Soil from a rover's scoop passes through this housing on the deck, and it holds a separate funnel that sorts the soil. Sizes count from the deck's top, its front edge and its centreline. A hopper sits 62 mm up, with its mouth from 5 mm behind the edge to 16 mm ahead, 38 mm wide, and two screw holes 16 mm behind the edge at ±9 mm. The arm allows nothing beyond 20 mm ahead of the edge. Stones leave through a deck hole from 15.5 to 55.5 mm behind the edge, 30 mm wide. A drawer tongue, 21.6 x 5.6 mm, slides in along the deck from the right, 23 mm behind the edge, and its M3 thumb screw passes through the housing's side into the funnel, 43 mm behind and 18 mm up. The deck has M3 holes 67 mm behind at ±13 mm and 6 mm behind on the centreline, and a shaker's lead comes up 65 mm behind, in a grommet 10 mm across. The funnel, about 40 mm wide, must go in and out whole. Loads are light; dust is everywhere. Three are needed a year.

The funnel has to go in whole, and the inlet on top is far too small for it. So the box is a shell open on its left side, to be closed by a flat cover. I mill it from a block of 6061-T6: one deep pocket makes all the other walls, with no seams between them for dust to enter. Its 5.5 mm corners suit a 10 mm cutter at a depth of 40.5 mm.

Rear and front walls are 3 mm, but 6 to 8 mm at the roof's step and in the front's leaning foot, which take cover screws. The right side is 2 mm. Floor and roof are 5 mm, as they take the M3 threads from deck and hopper; the low part of the roof, at the rear, takes none and is 3 mm. Three M2.5 threads in the open rim hold the cover.

The front leans out over the deck's edge by 18 mm, which brings the inlet under the hopper and stays inside the arm's limit. The floor's outlet is slightly larger than the space the stones fall through, so its edges catch none. Only the drawer's tongue makes a ledge: it reaches 1.8 mm under the funnel's opening, which ends 32 mm behind the deck's edge, and a stone that rests there falls when the drawer is drawn. The outlet merges with a slot of 22 x 6 mm, which guides the drawer's tongue with 0.2 mm of play.

CAD program (build123d, mm):

```python
"""Sample box. X points forward, Y up and Z to the rover's right; the deck's top is Y = 291, its front edge X = 180 and its centreline Z = 0."""

import math
from build123d import *

PITCH = {2: 0.4, 2.5: 0.45, 3: 0.5, 4: 0.7, 6: 1}
CLEARANCE = {2: 2.4, 2.5: 2.9, 3: 3.4, 4: 4.5}
SMALL_R, LARGE_R = 3.5, 5.5  # inside corners for the 6 and 10 mm cutters
HALF_LENGTH = 168
RIM_Z = 288.5
FRONT_T = 12
GASKET_T = 1
DECK_T = 1.5
NOSE_X = HALF_LENGTH + FRONT_T
DECK_Z = RIM_Z + GASKET_T + DECK_T
BOX_HALF, BOX_X, BOX_TOP, BOX_STEP, BOX_CHIN_Z, BOX_COVER_T = 22, (102, 198), 353, (119, 342), 304, 1.5
BOX_WALL, BOX_FLOOR, BOX_SIDE = 3, 5, 2
INLET_X = (171, 195)
BOX_COVER_SCREWS = [(105.5, 294.5), (123, 347), (186.5, 299.5)]
BOX_SCREWS = [(113, -13), (113, 13), (174, 0)]
HOPPER_T = 2
HOPPER_X, HOPPER_SCREWS = INLET_X[0] + HOPPER_T, [(-9, -9), (-9, 9)]
THUMB_AT = (137, 309)
CUP_X = 157
SLOT_WIDTH = 22
SLOT_HEIGHT = 6
WASTE_X, WASTE_HALF, WASTE_STEP = (125.5, 163.5), 14, 0.5  # each opening below the funnel is a step wider than the one above
SHAKER_X = 115
DECK_LEAD_HOLE = 8
DOWN = (Align.CENTER, Align.CENTER, Align.MAX)


def bore(d, depth):
    Cylinder(d / 2, depth, align=DOWN, mode=Mode.SUBTRACT)


def tapped(m, depth, run_out=3):
    """A blind thread with the tap drill's run-out, in pitches, under it."""
    bore(m, depth)
    bore(m - PITCH[m], depth + run_out * PITCH[m])


def facing(way, points):
    """Places on a face that looks along way."""
    return [Location(Plane(origin=p, z_dir=way)) for p in points]


def cell(x0, x1, y0, y1):
    return [(x0, y0), (x1, y0), (x1, y1), (x0, y1)]


def outline(points, radius=0, inset=0):
    """A polygon drawn in by inset, with its outer corners rounded."""
    area = sum(a[0] * b[1] - a[1] * b[0] for a, b in zip(points, [*points[1:], points[0]]))
    with BuildSketch(mode=Mode.PRIVATE) as sketch:
        Polygon(*(points if area > 0 else points[::-1]), align=None)
        if radius + inset:
            offset(amount=-radius - inset, kind=Kind.INTERSECTION)
        if radius:
            offset(amount=radius)
    return sketch.sketch


def raise_from(z, shapes, height):
    extrude([Pos(0, 0, z) * f for s in shapes for f in s.faces()], amount=abs(height), dir=(0, 0, math.copysign(1, height)))


def pocket(z, shapes, depth):
    """Pockets from the face at z: downward, or upward for a negative depth."""
    extrude([Pos(0, 0, z) * f for s in shapes for f in s.faces()], amount=abs(depth), dir=(0, 0, -math.copysign(1, depth)), mode=Mode.SUBTRACT)


BOX_SIDE_VIEW = [(BOX_X[0], DECK_Z), (NOSE_X + 2, DECK_Z), (BOX_X[1], BOX_CHIN_Z), (BOX_X[1], BOX_TOP), (BOX_STEP[0], BOX_TOP), BOX_STEP, (BOX_X[0], BOX_STEP[1])]
BOX_FLOOR_Z, BOX_ROOF_Z = DECK_Z + BOX_FLOOR, BOX_TOP - BOX_FLOOR
BOX_CHIN = [(NOSE_X - 1, BOX_FLOOR_Z), (INLET_X[1], BOX_CHIN_Z + 9)]
BOX_OUTLET = cell(WASTE_X[0] - WASTE_STEP, CUP_X + SLOT_WIDTH / 2, -WASTE_HALF - WASTE_STEP, WASTE_HALF + WASTE_STEP)
DRAWER_SLOT = cell(CUP_X - SLOT_WIDTH / 2, CUP_X + SLOT_WIDTH / 2, -BOX_HALF - 4, 0)

rear, step = BOX_X[0] + BOX_WALL, (BOX_STEP[0] + 8, BOX_STEP[1] - BOX_WALL)
eaves = [(INLET_X[0], BOX_TOP - 1.5), (INLET_X[0] - 3.5, BOX_ROOF_Z)]
hollow = [(rear, BOX_FLOOR_Z), *BOX_CHIN, (INLET_X[1], BOX_TOP + 12), (INLET_X[0], BOX_TOP + 12), *eaves, (step[0], BOX_ROOF_Z), step, (rear, step[1])]
with BuildPart() as box:
    raise_from(BOX_COVER_T - BOX_HALF, [outline(BOX_SIDE_VIEW)], 2 * BOX_HALF - BOX_COVER_T)
    pocket(BOX_HALF - BOX_SIDE, [outline(hollow, LARGE_R)], 2 * BOX_HALF)
    with BuildSketch(Plane((0, DECK_Z, 0), (1, 0, 0), (0, 1, 0))):  # the waste way and the drawer's slot
        add(outline(BOX_OUTLET, SMALL_R))
        add(outline(DRAWER_SLOT))
    extrude(amount=SLOT_HEIGHT, mode=Mode.SUBTRACT)
    with Locations(facing((0, 0, -1), [(x, z, BOX_COVER_T - BOX_HALF) for x, z in BOX_COVER_SCREWS])):
        tapped(2.5, 6)
    with Locations(facing((0, -1, 0), [(x, DECK_Z, -y) for x, y in BOX_SCREWS]), facing((0, 1, 0), [(HOPPER_X + x, BOX_TOP, -y) for x, y in HOPPER_SCREWS])):
        bore(3, BOX_FLOOR + 2)
    with Locations(facing((0, -1, 0), [(SHAKER_X, DECK_Z, 0)])):
        bore(DECK_LEAD_HOLE + 3, BOX_FLOOR + 2)
    with Locations((*THUMB_AT, BOX_HALF)):
        bore(CLEARANCE[3], BOX_SIDE)

result = box.part
```
